Driven pulley on the ball screw of a linear actuator. Distances are from the shaft's shoulder.

- Belt: T5, 15 mm wide, its middle 3.5 mm behind the shoulder. The driving pulley has 12 teeth and flanges; the reduction is 3.5.
- Shaft: 10 mm across, ending 11.5 mm behind the 12 mm shoulder. It has a 3 x 3 x 9 mm key, centred 5.75 mm behind the shoulder, and no thread at its end.
- A 22 mm locknut lies from 1.6 to 7 mm in front of the shoulder. A fixed disc 48 mm across begins 5.5 mm in front.
- The housing's wall has a radius of 35.5 mm, and its floor is 14 mm behind the shoulder.
- Torque: 1.0 N m rated, 2.0 N m peak, both ways.
- Dry and enclosed.
- Quantity: 300 a year.

A reduction of 3.5 from 12 teeth gives 42 teeth and 66 mm across the tips. With the belt on, 1.5 mm is left to the housing's wall. The driving pulley guides the belt, so this one has no flanges and can be sawn from aluminium toothed bar, then faced, bored and broached.

It is 16 mm wide for the 15 mm belt. The hub is only 11.5 mm long, the length of the shaft's seat. In front of it a recess of 25 mm takes the locknut, so the belt can run partly over the nut. The front face clears the fixed disc by 1 mm.

At peak the key's flank carries 2.0 N m / 5.6 mm = 360 N on 7.2 mm², about 50 MPa. An M4 set screw holds the pulley against the shoulder. Its way in starts in a tooth gap, and the thread begins 15 mm from the axis.

CAD program (build123d, mm):

```python
"""Large pulley. z = 0 is its rear face, 11.5 mm behind the shaft's shoulder, and z runs forward."""

import math
from build123d import *

EDGE = 0.5
CLEAR = {2: 2.4, 3: 3.2, 4: 4.5, 6: 6.6, 10: 11}
BELT_PITCH = 5
BELT_CORD = 0.42
PULLEY_GAP = (3.1, 1.9, 1.4)  # mouth width, floor width, depth
SMALL_TEETH, LARGE_TEETH = 12, 42
SMALL_D, LARGE_D = (BELT_PITCH * teeth / math.pi - 2 * BELT_CORD for teeth in (SMALL_TEETH, LARGE_TEETH))
PULLEY_W = 16
PULLEY_BORE = 10
LARGE_HUB_L, LARGE_RECESS_D = 11.5, 25
KEY_W = 3
KEYWAY_TO = 6.4
LARGE_SET_AT, LARGE_SET_R = LARGE_HUB_L / 2, 15
LARGE_PULLEY = ([(LARGE_D, 0, 0.3), (LARGE_D, PULLEY_W, 0.3)],
                [(PULLEY_BORE, 0, 0.3), (PULLEY_BORE, LARGE_HUB_L, 0.3), (LARGE_RECESS_D, LARGE_HUB_L), (LARGE_RECESS_D, PULLEY_W, EDGE)])


def chamfered(points):
    """A closed outline of (diameter, z, chamfer) as plain (radius, z) corners."""
    corners, out = [Vector(p[0] / 2, p[1]) for p in points], []
    for k, (here, point) in enumerate(zip(corners, points)):
        neighbours = (corners[k - 1], corners[(k + 1) % len(points)])
        out += [here + (other - here).normalized() * point[2] for other in neighbours] if any(point[2:]) else [here]
    return [(p.X, p.Y) for p in out]


def half_section(outside, inside):
    inside = inside or [(0, outside[0][1]), (0, outside[-1][1])]
    with BuildSketch(Plane.XZ) as section:
        Polygon(*chamfered(outside + inside[::-1]), align=None)
    return section.sketch


def sink(places, way, outline):
    """Cuts a hole of that outline, (diameter, depth), at each place of the piece being built."""
    for place in places:
        plane = Plane(place, z_dir=way)
        revolve(plane.location * half_section(outline, [(0, 0)] + [(0, outline[-1][1])] * bool(outline[-1][0])), Axis(place, way), mode=Mode.SUBTRACT)


def gap_corners(outside):
    """One tooth gap of a T5 pulley, on the x axis, from rim to rim."""
    mouth, floor, depth = PULLEY_GAP
    rim = math.sqrt(outside ** 2 - mouth ** 2) / 2
    return [(rim, -mouth / 2), (outside / 2 - depth, -floor / 2), (outside / 2 - depth, floor / 2), (rim, mouth / 2)]


def tooth_gaps(teeth, outside):
    with BuildSketch() as gaps:
        with PolarLocations(0, teeth, 90):
            Polygon((outside, 0), *gap_corners(outside)[::-1], align=None)
    return gaps.sketch


UP = (0, 0, 1)

with BuildPart() as pulley:
    revolve(half_section(*LARGE_PULLEY), Axis.Z)
    extrude(tooth_gaps(LARGE_TEETH, LARGE_D), PULLEY_W, dir=UP, mode=Mode.SUBTRACT)
    Box(KEYWAY_TO, KEY_W, LARGE_HUB_L, align=(Align.MIN, Align.CENTER, Align.MIN), mode=Mode.SUBTRACT)  # DIN 6885
    plain = LARGE_D / 2 - LARGE_SET_R
    sink([(0, LARGE_D / 2, LARGE_SET_AT)], (0, -1, 0), [(CLEAR[4], 0), (CLEAR[4], plain), (4, plain), (4, LARGE_D / 2)])

result = pulley.part
```
